The upper half of our floor scrubber tips up on two hinges at the rear. Design the fixed half of a hinge; one design serves both places, so 400 a year.

The hinge axis is level, 24 mm behind the lower body's flat plastic rear wall. A shoulder screw with an M8 thread, 10 mm long, forms the pivot; its shoulder bears on your part, and a nut 4 mm high goes behind. Call that bearing face zero. Four M8 inserts sit in the wall at 26 and 62 mm to one side of it, 8 and 38 mm below the axis.

The upper half's base plate lies 18 mm above the axis when shut, and swings 55 degrees about it. Gas springs pull each hinge upward with up to 500 N. The place is outside and gets wet.

An angle of 5 mm stainless steel gives both faces: a flat on the wall and an ear that carries the pivot. It is cut by laser, bent once and jig drilled, and needs no coating in the wet.

The ear stands upright, so the load bends it edgewise: 500 N × 24 mm is only 12 N m on a section 64 mm high. Its thickness and the 4 mm nut use 9 of the thread's 10 mm.

The load passes about 48 mm beside the middle of the four screws and tries to twist the flat. That is 24 N m, or at most about 360 N a screw with the direct share, which the clamped flat spreads over the plastic. The 9 mm holes allow for the moulding's scatter.

The ear ends 13 mm behind and 10 mm above the axis. Its corner is thus 16.4 mm from the axis, and the base plate, at 18 mm, clears it at every angle.

CAD program (CadQuery, mm):

```python
"""Hinge bracket. x = 0 is the face of its ear; y and z are the whole machine's, with the wall at y = 160 and the hinge axis at y = 184, z = 664."""

import cadquery as cq

CLEAR = {3: 3.4, 4: 4.5, 5: 5.5, 6: 6.6, 8: 9}
TAIL_Y = 160
PLATE_T = 5
HINGE_Y = 184
HINGE_Z = 664
HINGE_BOLT_Z = (626, 656)
HINGE_BOLT_X = (-62, -26)
BEND_R = 6.5


low, high = HINGE_BOLT_Z[0] - 16, HINGE_Z + 10
left, top = HINGE_BOLT_X[0] - 14, HINGE_Y + 13

bracket = (
    cq.Workplane("XY", origin=(0, 0, low))
    .polyline([
        (left, TAIL_Y),
        (0, TAIL_Y),
        (0, top),
        (-PLATE_T, top),
        (-PLATE_T, TAIL_Y + PLATE_T),
        (left, TAIL_Y + PLATE_T),
    ])
    .close()
    .extrude(high - low)
)

# The bend
bracket = bracket.edges("|Z and >X and <Y").fillet(BEND_R + PLATE_T)
bracket = bracket.edges(
    cq.selectors.NearestToPointSelector((-PLATE_T, TAIL_Y + PLATE_T, (low + high) / 2))
).fillet(BEND_R)

bolt_holes = (
    cq.Workplane("XZ")
    .pushPoints([(x, z) for x in HINGE_BOLT_X for z in HINGE_BOLT_Z])
    .circle(CLEAR[8] / 2)
    .extrude(-2 * TAIL_Y)
)
hinge_hole = (
    cq.Workplane("YZ")
    .center(HINGE_Y, HINGE_Z)
    .circle(8 / 2)
    .extrude(2 * PLATE_T, both=True)
)

result = bracket.cut(bolt_holes).cut(hinge_hole)
```
